A corrugated vacuum hose runs along a robot arm through guide rings and slides to and fro in them as the arm bends. The rings need smooth, wide mouths.

- Ring: 88 mm bore, 112 mm outside, 18 mm wide. One bush goes in from each side, and the two must not meet inside.
- Hose: 58 mm outside, passing at a slant that changes with the pose.
- The bush must stay under 110 mm across: the ring stands on a 22 mm post, wider than itself, which ends 55 mm from the ring's axis.
- It stays in the ring without screws.
- Load: the drag and side pull of the hose only.
- Indoor air with cardboard dust.
- Three rings with two bushes each: 6,000 a year.

Sliding at a slant calls for play and for edges that the hose's ribs can't catch on. The bore is 76 mm, 9 mm clear of the hose all round, and both its mouths have 2.5 mm chamfers.

Outside, a spigot of 88.09 mm presses into the ring's 88 mm bore. It is 8.5 mm long, so two of them leave a 1 mm gap in the 18 mm ring and each seats on its collar. The collar is 106 mm across, 3 mm inside the ring's rim and 2 mm clear of the post, and 15.5 mm long. Two bushes together guide the hose over 49 mm.

The part is turned from 6061-T6, light enough for the moving arm, and painted. The spigot is masked, as a coat of 0.05 mm would more than double its 0.09 mm of interference. A 2.5 mm chamfer on the spigot starts it straight in the press.

The part in build123d (millimetres):

```python
"""Hose bush."""

from typing import NamedTuple
from build123d import *

TIGHT = 0.03  # goes on pressed shafts


def outline(corners, plane=Plane.XY):
    """A polygon; a corner's third number is its radius."""
    with BuildSketch() as sketch:
        with BuildLine():
            Polyline([c[:2] for c in corners], close=True)
        make_face()
        for x, y, radius in (c for c in corners if len(c) == 3):
            fillet(sketch.vertices().sort_by_distance((x, y, 0))[0], radius)
    face = sketch.sketch.face()
    return plane * (face if face.normal_at().Z > 0 else -face)


def spun(corners, plane=Plane.XY):
    """A section (radius, height) revolved about the plane's normal."""
    with BuildPart() as part:
        revolve(outline(corners, Plane.XZ), Axis.Z)
    return part.part if plane is Plane.XY else plane * part.part


def machined(blank, cuts):
    with BuildPart() as part:
        add(blank)
        if cuts:
            add([room for cut in cuts for room in cut.room()], mode=Mode.SUBTRACT)
    return part.part


class Turned(NamedTuple):
    """A turned piece along z from 0: its steps outside and inside as (diameter, up to z), every edge chamfered by lead."""
    outside: tuple
    inside: tuple = ()
    lead: float = 0.5
    cuts: tuple = ()

    @property
    def length(self):
        return self.outside[-1][1]

    def contour(self, steps, way):
        points, start = [], 0
        for k, (d, end) in enumerate(steps):
            r, eased = d / 2, d / 2 - way * self.lead
            proud = lambda other: not 0 <= other < len(steps) or way * (d - steps[other][0]) > 2 * self.lead
            points += [(eased, start), (r, start + self.lead)] if proud(k - 1) else [(r, start)]
            points += [(r, end - self.lead), (eased, end)] if proud(k + 1) else [(r, end)]
            start = end
        return points

    def solid(self):
        inner = self.contour(self.inside, -1) or [(0, 0), (0, self.length)]
        return machined(spun(self.contour(self.outside, 1) + inner[::-1]), self.cuts)


HOSE_D = 58
EYE_BORE = 88
HOSE_BUSH = Turned(((EYE_BORE + 3 * TIGHT, 8.5), (106, 24)), ((HOSE_D + 18, 24),), 2.5)

result = HOSE_BUSH.solid()
```
